A sprung steel flap keeps a children's case shut by snapping over this piece. Heights are from the face of the plate that it stands on. The plate is 0.76 mm thick there, with a 1.9 mm hole, and behind it is a hollow 0.45 mm deep and at least 4.4 mm wide before the wood begins. The flap is 0.46 mm thick, with an eye 3.6 mm wide and 4.4 mm long. It rests at a slight lean, so the eye's sides reach up to 0.66 mm. The sides can spring apart by 0.3 mm in all. The flap must find its way on under a child's thumb, and come off again with a pull of about 21 N along the axis. The yearly number is 100,000.

The eye fixes the two diameters that matter. A 3.9 mm head spreads it by the full 0.3 mm, and a 3.5 mm neck lets it close again with 0.1 mm to spare. The neck is straight for 0.7 mm, just above the flap's sides, then slopes out to the widest point at 1.4 mm. That slope lets a pull spread the eye again. Above it the head narrows to a rounded crown, 2.8 mm high in all, which leads the eye on.

I cold head it from C10C steel, which is soft enough to rivet. A 1.8 mm shank passes the plate, and the neck's shoulder bears on the front. The riveted end is 2.6 mm across and 0.4 mm high, inside the hollow. The pull loads the shank with 21 N / 2.54 mm² = 8 MPa.

The part in CadQuery (millimetres):

```python
"""Stud."""

import cadquery as cq

STRIP_T = 0.76
STUD_HEAD, STUD_NECK, STUD_H, STUD_CREST_H, STUD_NECK_H = 3.9, 3.5, 2.8, 1.4, 0.7
STUD_SHANK = 1.8
STUD_RIVET = 2.6
STUD_RIVET_H = 0.4


def stud_head():
    """From the shoulder, over the neck and the round head that leads the eye in, to the axis."""
    return [(STUD_SHANK / 2, 0), (STUD_NECK / 2, 0), (STUD_NECK / 2, STUD_NECK_H),
            (STUD_HEAD / 2, STUD_CREST_H), (STUD_HEAD / 2 - 0.3, STUD_H), (0, STUD_H)]


foot = -STRIP_T - STUD_RIVET_H
rivet = [(0, foot), (STUD_RIVET / 2, foot), (STUD_RIVET / 2, -STRIP_T), (STUD_SHANK / 2, -STRIP_T)]

result = (
    cq.Workplane("XZ")
    .polyline(rivet + stud_head())
    .close()
    .revolve(360, (0, 0, 0), (0, 1, 0))
    .edges(">Z")
    .fillet(0.8)
    .edges("<Z")
    .fillet(0.3)
)
```
